The right-hand door of a machine cabinet swings outward on hidden pivots. Sideways positions are from the opening's middle, heights from the floor.

- Opening: 713 mm wide, from 170 to 764 mm high; the door's face lies flush with the frame.
- Pivot axis: upright, 347.5 mm to the right and 7 mm behind the face. The post is 9 mm from it.
- Hinge leaves bear inside the door's right edge at 200 and 733.5 mm, each with two 4.5 mm holes 30 mm apart in height, 18 mm behind the face.
- Two snap-in latches, 29.8 × 77.8 mm bodies, at ±162, centred at 697 mm.
- M4 studs inside: earth wire at (250, 260), check rope at (115, 735).
- A 6 mm cable passes the top edge at the middle, in a 16 mm bushing.
- Two magnets hold on the sheet, which must be magnetic: a catch on the sill, behind the door and 290 mm left of the middle, and a hand controller's on the face, 12.5 mm left of the middle at 668 mm.
- The door hangs by its own weight; hands pull it at the latches.
- 40 a year.

A flat sheet would flap, and the hinge leaves need something to bear on at the side. So the door is 2 mm DC01 steel with a 25 mm flange down each upright edge: one laser cut and two bends, then drilling and powder coat. Top and bottom stay plain.

It measures 709 × 586 mm. That leaves 2 mm at each side, 3 mm above and 5 mm below. The sheet weighs about 7 kg.

The bend radius matters at the pivot. The outer corner swings past a post 9 mm from the axis. A sharp corner would reach 7 × √2 = 9.9 mm and jam. Rounded with 4 mm it reaches 8.2 mm and passes.

Holes of 4 mm take pressed-in studs for earth wire, rope and hinges, so nothing shows but flush heads. The holes are plugged while the door is coated: paint would narrow them and part the earth stud from the steel. The latch openings are laser cut to 30 × 78 mm, 0.2 mm over the bodies; paint of 0.08 mm on each edge takes 0.16 mm of that. A round-ended notch, 16 mm wide and deep, holds the cable's bushing. The outer cut edges are broken by 0.25 mm by hand.

CAD program (CadQuery, mm):

```python
"""Door. Its face lies on y = 0, at its height over the floor."""

import cadquery as cq

EDGE_BREAK = 0.25  # on the door's outer cut edges, which a hand meets
BAR = 40
CASTOR = 78
FOOT_PLATE = 12
SILL_Z = CASTOR + FOOT_PLATE
MID_Z = 764
FLOOR_Z = SILL_Z + 2 * BAR
SHEET = 2
DOOR_WIDTH = 709
DOOR_Z = 175
DOOR_HEIGHT = 586
DOOR_FLANGE = 25
DOOR_NOTCH = 16
LATCH_X = (-162, 162)
LATCH_Z = 697
LATCH_CUTOUT = (30, 78)
LEAF_LENGTH = 50
LEAF_STUDS = (-15, 15)
LEAF_STUD_Y = 18
LEAF_Z = (DOOR_Z + LEAF_LENGTH / 2, MID_Z - (DOOR_Z - FLOOR_Z) - 0.5 - LEAF_LENGTH / 2)
STAY_STUD = (115, 735)
DOOR_STUD = (250, 260)


def stud_holes(plane, points, way):
    return plane.pushPoints(points).circle(4 / 2).extrude(way * (SHEET + 1))


def door_holes(side):
    """For the flush studs of the earth wire, the check rope and the two hinge leaves. side: 1 if the pivots are on the right."""
    on_face = stud_holes(cq.Workplane("XZ"), [(side * x, z) for x, z in (DOOR_STUD, STAY_STUD)], -1)
    flange = cq.Workplane("YZ", origin=(side * DOOR_WIDTH / 2, 0, 0))
    on_flange = stud_holes(flange, [(LEAF_STUD_Y, z + up) for z in LEAF_Z for up in LEAF_STUDS], -side)
    return on_face, on_flange


side = 1

inside = (
    cq.Workplane("XY", origin=(0, SHEET, DOOR_Z))
    .box(DOOR_WIDTH - 2 * SHEET, DOOR_FLANGE - SHEET, DOOR_HEIGHT, centered=(True, False, False))
    .edges("|Z and <Y")
    .fillet(SHEET)
)

part = (
    cq.Workplane("XY", origin=(0, 0, DOOR_Z))
    .box(DOOR_WIDTH, DOOR_FLANGE, DOOR_HEIGHT, centered=(True, False, False))
    .edges("|Z and <Y")
    .fillet(2 * SHEET)
    .cut(inside)
    .faces("<Z or >Z or >Y")
    .edges()
    .chamfer(EDGE_BREAK)
)

latch_cutouts = (
    cq.Workplane("XZ")
    .pushPoints([(x, LATCH_Z) for x in LATCH_X])
    .rect(*LATCH_CUTOUT)
    .extrude(-SHEET)
)
notch = (
    cq.Workplane("XZ")
    .pushPoints([(0, DOOR_Z + DOOR_HEIGHT)])
    .slot2D(2 * DOOR_NOTCH, DOOR_NOTCH, 90)
    .extrude(-SHEET)
)
part = part.cut(latch_cutouts).cut(notch)

for holes in door_holes(side):
    part = part.cut(holes)

result = part
```
